- Keeps a hand-pulled release ring in its pulled position until the user pushes it back.
- Datum: the flat rear face of a steel stem, 56 mm wide, and the height of the ring's pivot, which lies 26 mm behind that face. From 2 mm below the pivot upward the stem bends away forward.
- The ring's arm has a tip 5 mm high and 4 mm wide, 24.5 mm from the pivot. It points toward the stem, 22 degrees above level at rest and 46 degrees when pulled.
- Two tapped M3 holes are available in the stem, on the centreline, 10 and 22 mm below the pivot.
- A wire along the stem pulls the ring back with about 15 N on a 19 mm arm. With the arm at 46 degrees that is 0.2 N m. The detent must hold clearly more, yet yield to a hand.
- Indoors, damp air, many operations a day.
- One per machine, 4,000 a year.

A leaf that the arm's tip snaps past needs no housing or ball, so this is one strip of spring steel, 0.4 mm thick and 28 mm wide. Laser cutting and two bends make it without a press tool. It is zinc plated against damp and baked afterwards, because plating can embrittle hard steel.

Two 3.2 mm holes fix the lower end. The free part runs up the stem and then folds out at 65 degrees and back by 75 degrees, which makes a nose about 7 mm high. The tip presses the nose in by about 1.3 mm as it passes and then rests above it.

The stem backs the leaf to 2 mm below the pivot, which leaves 16 mm up to the nose. Bending stress is at most 3 × 206,000 × 0.4 × 1.3/(2 × 16²) = 630 MPa, which hardened spring steel can bear, so it should last. The holding torque depends on friction at the nose and is to be tested against the wire's 0.2 N m. The leaf's width is chosen to exceed that even without friction. Its stiffness is 3 × 206,000 × 28 × 0.4³/(12 × 16³) = 22.5 N/mm, and its hold peaks with the nose pressed in by about 1 mm, where 22.5 N on a 15 mm arm about the pivot give 0.34 N m. A leaf 14 mm wide would bear the same stress but give only 0.17 N m, and the wire could pull the ring back. At 28 mm the leaf still fits the 56 mm stem.

The part in CadQuery (millimetres):

```python
"""Ring detent."""

import math
import cadquery as cq

DETENT_FOOT, DETENT_SCREWS = 744, (750, 762)

t, radius, width = 0.4, 1.6, 28
legs = [36.8, 5.2, 4]  # straight lengths
angles = [65, -75]
screw_d = 3.2


def leg_ends(z):
    """The start and end of each leg, at z above the strip's underside; the first lies along x, and a positive angle folds up."""
    points = []
    x, y, heading = 0, z, 0
    for leg, angle in zip(legs, [*angles, 0]):
        points.append((x, y))
        x += leg * math.cos(math.radians(heading))
        y += leg * math.sin(math.radians(heading))
        points.append((x, y))
        bend = radius + t - z if angle > 0 else radius + z
        chord = 2 * bend * math.sin(math.radians(abs(angle) / 2))
        x += chord * math.cos(math.radians(heading + angle / 2))
        y += chord * math.sin(math.radians(heading + angle / 2))
        heading += angle
    return points


def make_ring_detent():
    """A leaf spring. The tip of the ring's arm presses its nose in by 1.3 and rests above it.

    Drawn lying down: x runs up the stem from the leaf's lower end, 28 below the ring's pivot, and z points away from the stem's rear face.
    On the scale of DETENT_FOOT and DETENT_SCREWS the pivot is at 772.
    """
    under, top = leg_ends(0), leg_ends(t)
    leaf = (
        cq.Workplane("XZ")
        .moveTo(*under[0])
        .lineTo(*under[1])
        .tangentArcPoint(under[2], relative=False)
        .lineTo(*under[3])
        .tangentArcPoint(under[4], relative=False)
        .lineTo(*under[5])
        .lineTo(*top[5])
        .lineTo(*top[4])
        .tangentArcPoint(top[3], relative=False)
        .lineTo(*top[2])
        .tangentArcPoint(top[1], relative=False)
        .lineTo(*top[0])
        .close()
        .extrude(width / 2, both=True)
    )
    screws = (
        cq.Workplane("XY", origin=(0, 0, -1))
        .pushPoints([(z - DETENT_FOOT, 0) for z in DETENT_SCREWS])
        .circle(screw_d / 2)
        .extrude(t + 2)
    )
    return leaf.cut(screws)


result = make_ring_detent()
```
